- End stop for the two hand-wound slides of a machine tool. One stands at each end of each travel, and all four should be interchangeable.
- Datum: the milled iron seat, midway between its two M8 threads. The threads lie 14 mm to each side, across the travel.
- The moving casting must be stopped 12.5 mm from the line of the threads. Its milled striking face begins 5 to 6 mm above the seat and ends 30 mm above it on one slide, 37 mm on the other.
- The narrowest seat is 55 mm wide across the travel, and its iron is 18 mm thick. Only 30 mm is free above the seat: over the milled face the rough casting juts out 3 to 5 mm above the stop.
- Load: 50 N on a 55 mm crank, through a 5 mm lead screw at 90% efficiency, pushes with 50 x 2π x 55 x 0.9 / 5 = 3.1 kN.
- Way oil is present; impacts come at hand-winding speed.
- Quantity: 480 a year.

A plain block does this job. It is sawn 50 mm long from 25 mm bright square S235 bar, counterbored and blackened. The bar's drawn faces serve as seat and striking face, so only the ends and holes need work.

The 25 mm bar puts each striking face 12.5 mm from the screws. The block is symmetrical, so one piece serves at either end of both travels. It stands 25 mm high, which gives the moving casting at least 19 mm of height to strike and stays 5 mm below the rough casting. The 50 mm length fits the 55 mm seat.

Two M8 screws hold it. Even without friction under the block, their shear stress is 3,110 / (2 x 36.6) = 42 N/mm². The counterbores are 9 mm deep and leave 16 mm under the heads. A 30 mm screw then enters the iron by 14 mm and stays within its 18 mm thickness.

The model, in CadQuery:

```python
"""Travel stop."""

import cadquery as cq

CLEAR = {3: 3.4, 4: 4.5, 5: 5.5, 6: 6.6, 8: 9, 10: 11, 12: 13.5, 16: 17.5, 20: 22}  # ISO 273, medium
SINK = {3: 6.5, 4: 8, 5: 10, 6: 11, 8: 15, 10: 18, 12: 20, 16: 26}  # DIN 974 counterbores

STOP_L = 25
STOP_W = 50
STOP_H = 25
STOP_SCREWS = [(0, -14), (0, 14)]

stop = (
    cq.Workplane("XY")
    .box(STOP_L, STOP_W, STOP_H, centered=(True, True, False))
    .faces(">Z")
    .workplane()
    .pushPoints(STOP_SCREWS)
    .cboreHole(CLEAR[8], SINK[8], 9)
)

result = stop
```
